On a robotic mower's deck the owner turns a dial to choose settings and pushes it 0.5 mm to confirm. Heights count from the deck's top. The encoder's 6 mm shaft ends at 10.1 mm and has a flat, 4.5 mm across, from 2.3 mm up. Its 7 mm bush ends at 2.1 mm, and a fixed seal seat 15 mm across rises to 2.4 mm round it. Other controls leave a free radius of 28 mm about the shaft. Fingers are often wet or gloved, and the deck stands in sun and rain. The dial should push on without a screw and need no height setting. 20,000 are needed each year.

Wet fingers want a wide grip, so the dial is 31 mm across and 12 mm high, with 48 shallow flutes. That leaves 12 mm of finger room inside the free radius. ASA stands the sun without paint.

Its lower edge hangs 1 mm above the deck, twice the 0.5 mm push. Inside it is hollow, with walls a little over 2 mm, and drops over the seal seat like a lid, so rain has to climb to reach the shaft.

A 10 mm boss in the middle takes the shaft. Its socket narrows with the draft from 6.02 mm at the mouth to 5.91 mm at its end and has a matching flat, so it presses on over the last 5 mm of the 6 mm shaft and cannot slip round. The socket ends on the shaft's end, which sets the height by itself. The boss stops 1.5 mm above the bush, so the push stays free.

The tool parts at the lower edge, and the flutes run up and out with the draft.

The model, in CadQuery:

```python
"""Dial. Stands on z = 0, which lies 1 mm above the deck's top; DECK_TOP, DIAL_TOP and PANEL_TOP, the top of the encoder's board, count from the ground. Its socket takes the 6 mm flatted shaft of an EC11 encoder and seats on its end, 1.5 clear of the bush."""

import math
import cadquery as cq

THIN = 2.5
DRAFT = math.tan(math.radians(1))
DECK_TOP = 221
DIAL_D = 31
DIAL_TOP = 234
DIAL_FLUTES = 48
PANEL_TOP = 209.6
ENCODER_H = 6.5


def peg(tip, root, d, draft=DRAFT / 2):
    """A round core pin, d across at its tip, that widens toward its root."""
    way = math.copysign(1, root - tip)
    length = abs(root - tip)
    return cq.Solid.makeCone(d / 2, d / 2 + length * draft, length, cq.Vector(0, 0, tip), cq.Vector(0, 0, way))


height, seat = DIAL_TOP - DECK_TOP - 1, PANEL_TOP + ENCODER_H + 15 - DECK_TOP - 1
ceiling = height - THIN
rim = DIAL_D / 2 - 0.3
hollow = DIAL_D / 2 - 2.5
dish = DIAL_D / 2 - 5

# the knob with its hollow, its post and the dish in its top
dial = (
    cq.Workplane("XZ")
    .polyline([
        (0, 2.6),
        (5, 2.6),
        (5 + (ceiling - 2.6) * DRAFT / 2, ceiling),
        (hollow, ceiling),
        (hollow + ceiling * 0.03, 0),
        (rim + (height - 1.2) * 0.03, 0),
        (rim, height - 1.2),
        (rim - 1.2, height),
        (dish + 0.5, height),
        (dish, height - 0.5),
        (0, height - 0.5),
    ])
    .close()
    .revolve(360, (0, 0), (0, 1))
)

# flutes round the rim
flute = peg(1.5, height, 1.4, 2 * DRAFT)
flutes = (
    cq.Workplane("XY")
    .polarArray(DIAL_D / 2 + 0.45, 0, 360, DIAL_FLUTES)
    .eachpoint(lambda loc: flute.moved(loc), useLocalCoordinates=True)
)
dial = dial.cut(flutes)

# socket for the flatted shaft
flat = (
    cq.Workplane("XZ")
    .polyline([(-5, 0), (1.46 + 0.09, 0), (1.46 - 0.02, height), (-5, height)])
    .close()
    .extrude(5, both=True)
)
socket = cq.Workplane(obj=peg(seat, 0, 5.91)).intersect(flat)

result = dial.cut(socket)
```
